A fan module slides into a bay 88 wide and 45 high. Its open tray needs a lid that can be put on last, from above. Datum: x from the middle, y back from the front face, z up from the underside, in mm.
- The tray's walls are 86.2 apart outside, with top edges at z 43.9, from y 26 to 201.
- The tray's top flange ends at y 19.4. It has a notch 8 wide and 1.7 deep at x -20.4, and two tabs 7.4 wide at x ±33.7 that reach y 22.
- The tray's cheeks, flush with the envelope, end at y 20.5; from z 15 to 30 they have lips that reach y 22. They have round notches of radius 5 at y 19.4, z 37. Behind them lie ears with 3.3 holes.
- Further 3.3 holes in the walls: (y 46, z 8), (99, 20.5), (194, 20.5).
- The lid ties front and sleeve together: up to 90 N forward at one ear.
- Air enters from above, over at least 65 of width from y 95 to the rear end.
- Nothing may stand proud in the bay. 40,000 are needed a year.

A lid that laps the walls needs thin sides: between 86.2 and 88 there is 0.9 a side. I use 0.76 galvanised steel, which leaves 0.15 of play, and stamp it in a progressive die.

A round lug of radius 4.7 on each side reaches forward into the cheek's notch and is riveted to the ear. It carries the 90 N in the plane of the sheet, where it is stiff.

At the front edge a tab steps down through the flange's notch and hooks 2.7 mm under the flange, with 0.1 of play, so the edge can't lift. Two notches clear the tray's tabs.

The air opening is 69.4 wide and runs from y 93.4 out through the rear edge, with corners of radius 5.

All eight rivet holes are countersunk to 5.7, so that 5.5 heads lie under flush. The cone is 0.52 deep and leaves a land under it in the 0.76 sheet.

The part in CadQuery (millimetres):

```python
"""Cover."""

from math import atan2, tan
import cadquery as cq

WIDTH = 88
HEIGHT = 45
SLEEVE = 201
T = 0.76  # sheet, and the inside radius of its bends
OUTER = WIDTH / 2
RELIEF = 2.3  # at the ends of bends
SEAM, SEAM_GAP = 19.4, 0.3
STOP_Y = 22
LAP_Y = 26.5  # the cover's sides are bent from here on
TAB_W, TRAY_TAB_X, COVER_TAB_X, COVER_TAB_Y = 7.4, 33.7, -20.4, 18
HOOK = 3
WINDOW_W, WINDOW_Y, WINDOW_R = 69.4, 93.4, 5
SINK_D = 5.7
SINK_HOLE = 3.9
SINK_CONE = 120
SEAM_RIVET, LUG_R = (SEAM, 37), 4.7  # y, z; a lug of each side of the cover is riveted to the flange's ear, and ties the front to the sleeve
WALL_RIVET = (46, 8)
GUARD_RIVET = (99, 20.5)
RAMP_RIVET = (194, 20.5)

m, top, front = T / 2, HEIGHT - T / 2, SEAM + SEAM_GAP

# Sleeve, open below and at both ends
sleeve = cq.Workplane("XY", origin=(0, LAP_Y, 2 * T))
cavity = (
    sleeve.box(WIDTH - 2 * T, SLEEVE - LAP_Y, HEIGHT - 3 * T, centered=(True, False, False))
    .edges("|Y and >Z")
    .fillet(T)
)
cover = (
    sleeve.box(WIDTH, SLEEVE - LAP_Y, HEIGHT - 2 * T, centered=(True, False, False))
    .edges("|Y and >Z")
    .fillet(2 * T)
    .cut(cavity)
)

# Front of the top, notched for the tab
plate = (
    cq.Workplane("XY", origin=(0, front, HEIGHT - T))
    .box(2 * (OUTER - RELIEF), LAP_Y - front, T, centered=(True, False, False))
)
notch = (
    cq.Workplane("XY", origin=(COVER_TAB_X, front, HEIGHT - T))
    .rect(TAB_W, 1)
    .extrude(T)
)
cover = cover.union(plate.cut(notch))

# Front of the sides, with their lugs
for x in (-OUTER, OUTER - T):
    side = (
        cq.Workplane("XY", origin=(x, STOP_Y + SEAM_GAP, 2 * T))
        .box(T, LAP_Y - STOP_Y - SEAM_GAP, HEIGHT - RELIEF - 2 * T, centered=False)
    )
    lug = (
        cq.Workplane("YZ", origin=(x, *SEAM_RIVET))
        .moveTo(LUG_R, -LUG_R)
        .lineTo(0, -LUG_R)
        .threePointArc((-LUG_R, 0), (0, LUG_R))
        .lineTo(LUG_R, LUG_R)
        .close()
        .extrude(T)
    )
    cover = cover.union(side).union(lug)

# Tab, stepped down by the thickness of the sheet
low = top - T - 0.1
miter = m * tan(atan2(top - low, front - COVER_TAB_Y) / 2)
upper = [(front - miter, top + m), (COVER_TAB_Y - miter, low + m)]
lower = [(front + miter, top - m), (COVER_TAB_Y + miter, low - m)]


def bend(corner):
    return cq.selectors.NearestToPointSelector((COVER_TAB_X, *corner))


tab = (
    cq.Workplane("YZ", origin=(COVER_TAB_X - TAB_W / 2, 0, 0))
    .polyline([
        (front + 1, top + m),
        *upper,
        (COVER_TAB_Y - HOOK, low + m),
        (COVER_TAB_Y - HOOK, low - m),
        *reversed(lower),
        (front + 1, top - m),
    ])
    .close()
    .extrude(TAB_W)
    .edges(bend(upper[0]) + bend(lower[1]))
    .fillet(2 * T)
    .edges(bend(lower[0]) + bend(upper[1]))
    .fillet(T)
)
cover = cover.union(tab)

# Window, room for the tray's tabs, and reliefs beside the cover's tab
sheet = cq.Workplane("XY", origin=(0, 0, HEIGHT - T))
window = (
    sheet.center(0, SLEEVE)
    .rect(WINDOW_W, 2 * (SLEEVE - WINDOW_Y))
    .extrude(T)
    .edges("|Z")
    .fillet(WINDOW_R)
)
tray_tabs = (
    cq.Workplane("XY", origin=(0, 0, HEIGHT - T))
    .pushPoints([(-TRAY_TAB_X, front), (TRAY_TAB_X, front)])
    .rect(TAB_W + 2 * SEAM_GAP, 2 * (STOP_Y - SEAM))
    .extrude(T)
)
reliefs = (
    cq.Workplane("XY", origin=(0, 0, HEIGHT - T))
    .pushPoints([(COVER_TAB_X + k * (TAB_W / 2 + 0.6), front) for k in (-1, 1)])
    .slot2D(2.8, 1.2, 90)
    .extrude(T)
)
cover = cover.cut(window).cut(tray_tabs).cut(reliefs)
cover = cover.edges("|Z").edges(">Y").edges(">Z").fillet(1)

# Countersunk rivet holes, from outside
for s in (-1, 1):
    outside = cq.Workplane(cq.Plane((s * OUTER, 0, 0), (0, 1, 0), (s, 0, 0)))
    cover = (
        cover.copyWorkplane(outside)
        .pushPoints([(y, s * z) for y, z in (SEAM_RIVET, WALL_RIVET, GUARD_RIVET, RAMP_RIVET)])
        .cskHole(SINK_HOLE, SINK_D, SINK_CONE, depth=T)
    )

result = cover
```
